Design a holder that carries a spray hose under the outer arm of a drone. The arm is a round carbon tube, 30 mm in diameter; the hose is 8 mm outside and runs parallel to it, below. The holder slides on from the tube's free end before the motor housing is fitted, and the hose is threaded through later. It must then grip both, so that neither creeps under rotor vibration or when the arm folds and tugs at the hose. It must not cut into the carbon or pinch the hose shut. Pesticide mist and sun reach it. 2,000 a year.

One screw should tighten both grips, so I join a band for the tube and an eye for the hose by a single slit. Unfilled PA6 bends enough to close without cracking and has no glass fibres to scratch the carbon. It is coloured with carbon black, as plain PA6 turns brittle in the sun.

The band is 1.6 mm thick and 8 mm wide. The hose eye is 8.2 mm, so closing the slit grips the hose without crushing it. The slit is 1.4 mm wide.

The screw sits between tube and hose, 4.6 mm below the tube, where it pulls on both. Its boss ends 7.5 mm down, and the eye, centred at 12 mm, begins at 7.9 mm, so the two just clear. A 2.9 mm tapping screw passes freely through the near ear and reaches about 6 mm into the boss; no nut is needed. The screw's head is 5.5 mm across and reaches 7.35 mm down, while at the ear's face the eye's rim begins at 7.0 mm and would tilt it. So a 6 mm spot face is cut round the hole, level with the ear's face; it leaves the rim 1 mm thick there.

The profile is constant apart from that boss, so it is moulded flat. The screw's hole and its spot face lie across the pull and are cut in a jig.

CAD program (FreeCAD, mm):

```python
"""Tube clip. The origin lies on the tube's axis; z runs along the tube and y is up."""

import FreeCAD as App
import Part
from FreeCAD import Vector

TUBE_D = 30
HOSE_CLIP_W = 8
HOSE_D = 8
HOSE_CLIP_SCREW, HOSE_CLIP_EYE = 4.6, 12  # below the tube
HOSE_CLIP_EAR, HOSE_CLIP_BOSS = 2.7, 7.3  # from the slit's middle to the screw's head, and to the end of its boss
HOSE_CLIP_SPOT_FACE = 6  # for the screw's head, 5.5 across


def block(x0, x1, y0, y1, z0, z1):
    return Part.makeBox(x1 - x0, y1 - y0, z1 - z0, Vector(x0, y0, z0))


def upright(d, y=0):
    """A cylinder along the tube, as wide as the clip."""
    return Part.makeCylinder(d / 2, HOSE_CLIP_W, Vector(0, y, -half))


def crosswise(d, x0, x1):
    """A cylinder on the screw's axis, from x0 to x1."""
    return Part.makeCylinder(d / 2, x1 - x0, Vector(x0, screw, 0), Vector(1, 0, 0))


half = HOSE_CLIP_W / 2
eye = -TUBE_D / 2 - HOSE_CLIP_EYE
screw = -TUBE_D / 2 - HOSE_CLIP_SCREW

clip = upright(TUBE_D + 2 * 1.6).multiFuse([
    block(-HOSE_CLIP_EAR - 0.6, HOSE_CLIP_EAR, eye, 1 - TUBE_D / 2, -half, half),
    crosswise(5.8, -HOSE_CLIP_BOSS, -1),
    upright(HOSE_D + 3.4, eye),
]).removeSplitter()

clip = clip.cut(upright(TUBE_D))
clip = clip.cut(upright(HOSE_D + 0.2, eye))
clip = clip.cut(block(-0.7, 0.7, eye, 0, -half, half))

# the screw's pilot hole, and its clearance hole as far as the slit
clip = clip.cut(crosswise(2.3, -HOSE_CLIP_BOSS - 1, HOSE_CLIP_EAR))
clip = clip.cut(crosswise(3.1, 0.5, HOSE_CLIP_EAR))
# the spot face takes away the eye's rim where it would tilt the screw's head
clip = clip.cut(crosswise(HOSE_CLIP_SPOT_FACE, HOSE_CLIP_EAR, HOSE_CLIP_EAR + 3))

result = clip.removeSplitter()
Part.show(result)
```
